At the front end of a lifting boom, an 80 mm square tube with 5 mm walls ends between two upright head plates 80 mm apart, which reach 100 mm below the tube's centre; a pane swung to one side twists this joint with 1.5 kN m, and the piece wanted here must keep the tube's mouth square. A 28 mm damper and a stop rod with 24 mm buffers must still go in and out through the mouth, on axes 17.5 mm to either side of the middle and 18 mm below the tube's centre, and rain must drain from the tube's floor. Moving rockers pass close ahead of the mouth's upper edge, so nothing may rise above the tube's top wall; 300 are needed a year.

Twist would push the square mouth into a lozenge, so I close it with a flat plate that is welded to the tube's end and to both head plates. It is 80 mm wide, 116 mm high and 10 mm thick.

One window serves both inserts. It is 69 x 34 mm with round ends of 17 mm radius on the two given axes, which leaves 3 mm round the damper. Its lower edge is level with the tube's floor, so water runs out.

The twist works as a couple of about 17 kN between the head plates. Through the window's middle, 82 mm of plate height remains, which gives an average shear of about 20 MPa. Nearly half of that height comes from an apron 40 mm below the tube, which also lengthens the side welds. At the top the plate stops 4 mm short of the tube's outer face, so the weld lies in that step and clear of the rockers. It is laser cut from S355.

The part in CadQuery (millimetres):

```python
"""Head web. Welded on the inner boom's mouth and to both head plates, it keeps the tube square under a swung pane. The damper, the spacer sleeves for its eye and the stop rod go in through its window."""

import cadquery as cq

BOOM_T = 5
INNER = 80
DAMPER_X = 17.5
DAMPER_Z = -18
HEAD_T = 10
HEAD_WEB_APRON, HEAD_WEB_STEP = 40, 4  # the web reaches below the tube; at the top it leaves a step for the weld, clear of the rockers
HEAD_WINDOW_R = INNER / 2 - BOOM_T + DAMPER_Z  # the window reaches down to the tube's floor, which drains through it

window = (
    cq.Workplane("XY")
    .center(0, DAMPER_Z)
    .slot2D(2 * (DAMPER_X + HEAD_WINDOW_R), 2 * HEAD_WINDOW_R)
    .extrude(HEAD_T)
)

result = (
    cq.Workplane("XY", origin=(0, -INNER / 2 - HEAD_WEB_APRON, 0))
    .box(INNER, INNER + HEAD_WEB_APRON - HEAD_WEB_STEP, HEAD_T, centered=(True, False, False))
    .cut(window)
)
```
